This cover closes the base of a saree-clad robot that drives among people's feet; 20 are made a year. Heights are from the floor, other sizes from the centre axis. It rests on eight M4 pillars whose tops are at 126.35 mm, placed at 144 and 254 mm along the two axes, in both orders. A steel ring of 280.5 mm outside radius stands on it and carries the skirt's shells, about 3 kg. The skirt has sixteen flat sides, 319 mm out at its hem, 94 mm up. The drive tyres, 152 mm across, reach 260.5 mm out to each side and rise up to 10 mm from an axle at 76 mm. The chassis plate is an octagon 576 mm across its flats. Range sensors with 16 mm snouts look out 72 mm up: one pair in front and two behind, each pair 40 mm apart, the rear pairs centred 54 mm to each side.

Flat sides suit folding, so I make the cover an octagon of 1.21 mm mild steel, laser-cut, bent down on eight sides and welded at the corners. It is 590 mm across its flats, which clears the chassis plate by nearly 6 mm a side. Its corners then lie 319 mm out, under every second corner of the skirt.

The sides end 25 mm above the floor, low enough to keep shoes out. There the edge is folded back inside as an 8 mm hem, because a raw edge of thin sheet would cut a toe; the hem also stiffens the side against kicks. It stops 1.5 mm short of both ends of each side, so that neighbouring hems don't collide. That alone would leave a notch with raw edges, about 4 mm wide, at every lower corner, so I have each notch filled when the corners are welded, and ground smooth and round from one hem to the next.

The tyres come up through the top. Raised by 10 mm, they reach about 268 mm from the axis at that height, so the opening has a radius of 272 mm. That still leaves a ledge under the ring and metal round the pillar screws. The six sensor holes are 18 mm, 1 mm clear round each snout.

The part in CadQuery (millimetres):

```python
"""Base cover. z = 0 is at the pillars' tops, 126.35 mm above the floor, and the front faces -y."""

import math
import cadquery as cq

SLAB = 6.35
PLATE = 4.76
SHEET = 1.9
THIN = 1.21
BEND_R = {PLATE: 5, SHEET: 2, THIN: 1.3}
CLEAR = {3: 3.4, 4: 4.5, 5: 5.5, 6: 6.6, 8: 9}
SEAM = 0.3
SIDES = (1, -1)  # left, right
BASE_AF, BASE_BOTTOM = 590, 25
CHASSIS_Z = 70
CHASSIS_TOP = CHASSIS_Z + SLAB
COVER_PILLAR, COVER_PILLAR_AT, COVER_OPENING_R = 50, (144, 254), 272
COVER_HEM, COVER_HEM_R = 8, 0.65
COVER_Z = CHASSIS_TOP + COVER_PILLAR
RANGERS_AT = [(0, 0), (180, -54), (180, 54)]  # turn from the front, offset along that face
RANGER_Z, RANGER_EYES = 72, 40


def corners(w, h):
    return [(a * w / 2, b * h / 2) for a in SIDES for b in SIDES]


def turned(points, angle):
    c, s = math.cos(math.radians(angle)), math.sin(math.radians(angle))
    return [(x * c - y * s, x * s + y * c) for x, y in points]


COVER_PILLARS = [p for x, y in (COVER_PILLAR_AT, COVER_PILLAR_AT[::-1]) for p in corners(2 * x, 2 * y)]

reach, drop, r = BASE_AF / 2 - THIN, COVER_Z - BASE_BOTTOM - COVER_HEM_R - THIN, BEND_R[THIN]
face_half = reach * math.tan(math.radians(22.5)) - SEAM / 2
bend_half = face_half - 1.5
hem_y = reach - COVER_HEM_R

# the bent sheet, with its lower edge folded back inside
side = (
    cq.Workplane("YZ")
    .moveTo(reach - 5, 0)
    .lineTo(reach - r, 0)
    .tangentArcPoint((reach, -r), relative=False)
    .lineTo(reach, -drop)
    .threePointArc((hem_y, -drop - COVER_HEM_R), (hem_y - COVER_HEM_R, -drop))
    .lineTo(hem_y - COVER_HEM_R, -drop + COVER_HEM)
    .lineTo(hem_y - COVER_HEM_R - THIN, -drop + COVER_HEM)
    .lineTo(hem_y - COVER_HEM_R - THIN, -drop)
    .threePointArc((hem_y, -drop - COVER_HEM_R - THIN), (reach + THIN, -drop))
    .lineTo(reach + THIN, -r)
    .tangentArcPoint((reach - r, THIN), relative=False)
    .lineTo(reach - 5, THIN)
    .close()
    .extrude(bend_half, both=True)
    .edges("|Y")
    .edges("<Z")
    .fillet(2)
)
face = (
    cq.Workplane("XY")
    .box(2 * face_half, THIN, drop - r - 1, centered=(True, False, False))
    .translate((0, reach, -drop))
)

# weld fills the notch between this hem and the next; it is ground round, a hair under the hem's face
weld_r = COVER_HEM_R + THIN - 0.05
weld_axis = bend_half / math.tan(math.radians(22.5))
weld = (
    cq.Workplane("YZ", origin=(bend_half, 0, 0))
    .moveTo(hem_y - weld_r, -drop)
    .threePointArc((hem_y, -drop - weld_r), (hem_y + weld_r, -drop))
    .close()
    .revolve(45, (weld_axis, 0), (weld_axis, -1))
)
side = side.union(face).union(weld)

part = (
    cq.Workplane("XY")
    .polyline([p for k in range(8) for p in turned([(bend_half, reach - r), (-bend_half, reach - r)], 45 * k)])
    .close()
    .moveTo(0, 0)
    .circle(COVER_OPENING_R)
    .pushPoints(COVER_PILLARS)
    .circle(CLEAR[4] / 2)
    .extrude(THIN)
)
for k in range(8):
    part = part.union(side.rotate((0, 0, 0), (0, 0, 1), 45 * k))

for a, x in RANGERS_AT:
    eyes = (
        cq.Workplane("XZ")
        .workplane(offset=reach - 1)
        .pushPoints([(x + s * RANGER_EYES / 2, RANGER_Z - COVER_Z) for s in SIDES])
        .circle(18 / 2)
        .extrude(4)
    )
    part = part.cut(eyes.rotate((0, 0, 0), (0, 0, 1), a))

result = part
```
